Please design the column on which a radial drill's arm slides and swings endlessly. All heights are from its foot.

- 0 to 162 mm: pressed into a pedestal bored 115 mm, with a 95 mm opening below.
- 165 to 183 mm: a collar turns on it. 183 to 872 mm: the arm's sleeve slides and turns. 872 to 890 mm: a cap turns on the top end. All three are bored 115 mm and go on from above.
- 881 mm: three dog points, 5.5 mm thick, hold the cap down. They reach in to 53.8 mm from the axis.
- Inside hangs a slip ring, 50 mm in diameter. Its fork reaches 38 mm from the axis and must be kept from turning at 881 mm, on the table side. The supply cable comes up from below.

The spindle pushes up with 1300 N in normal work and 2100 N at worst, 613 mm from the axis. Up to 492 mm of column stands free, and its bending shows at the tool. Iron dust is everywhere; the column is oiled daily. Yearly need: 200.

Stiffness decides here, not strength. With a 95 mm bore the section modulus is 79,800 mm³, so 2100 N x 613 mm gives only 16 MPa. At 1300 N the free 492 mm lifts the nose by 1300 x 613² x 492 / (210,000 x 4.59 million) = 0.25 mm. A solid bar would weigh three times as much for less than twice the stiffness, and would leave no room for cable and slip ring.

I turn it from heavy C45 tube and grind it. The lowest 162 mm measure 115.08 mm for the press fit. The rest is 114.95 mm, so collar, sleeve and cap run freely. That part is hard-chromed against wear by iron dust.

Near the top a groove 6 mm wide and 4.5 mm deep takes the dog points all the way round, so the cap can turn without end but cannot lift. A 5 mm hole through the groove's floor holds a pin for the slip ring's fork. The groove weakens only the top end, above the arm, where no bending arrives.

CAD program (CadQuery, mm):

```python
"""Column."""

import cadquery as cq

PLAY = 0.05  # running fits, off the shaft
BASE_H = 110
COLUMN_D, COLUMN_BORE, COLUMN_GRIP = 115, 95, 0.08  # bore and press fit
PEDESTAL_H = 176
PEDESTAL_SEAT = 12
CAP_Z = 994
CAP_RECESS = 18
CAP_SCREW_Z = CAP_RECESS / 2
COLUMN_Z = BASE_H + PEDESTAL_SEAT
COLUMN_L = CAP_Z + CAP_RECESS - COLUMN_Z
COLUMN_SEAT_L = PEDESTAL_H - PEDESTAL_SEAT - 2
CAP_GROOVE_W = 6
CAP_GROOVE_R = 53
CAP_GROOVE_Z = CAP_Z + CAP_SCREW_Z - COLUMN_Z
TORQUE_PIN_D = 5

seat_r, r, bore_r = (COLUMN_D + COLUMN_GRIP) / 2, (COLUMN_D - PLAY) / 2, COLUMN_BORE / 2

column = (
    cq.Workplane("XZ")
    .polyline([
        (bore_r, 0),
        (seat_r - 1, 0),
        (seat_r, 3),
        (seat_r, COLUMN_SEAT_L),
        (r, COLUMN_SEAT_L + 1),
        (r, COLUMN_L - 1),
        (r - 0.5, COLUMN_L),
        (bore_r, COLUMN_L),
    ])
    .close()
    .revolve(360, (0, 0, 0), (0, 1, 0))
)

groove = (
    cq.Workplane("XY", origin=(0, 0, CAP_GROOVE_Z - CAP_GROOVE_W / 2))
    .circle(seat_r)
    .circle(CAP_GROOVE_R)
    .extrude(CAP_GROOVE_W)
)
pin_hole = cq.Workplane("YZ", origin=(0, 0, CAP_GROOVE_Z)).circle(TORQUE_PIN_D / 2).extrude(seat_r)

result = column.cut(groove).cut(pin_hole)
```
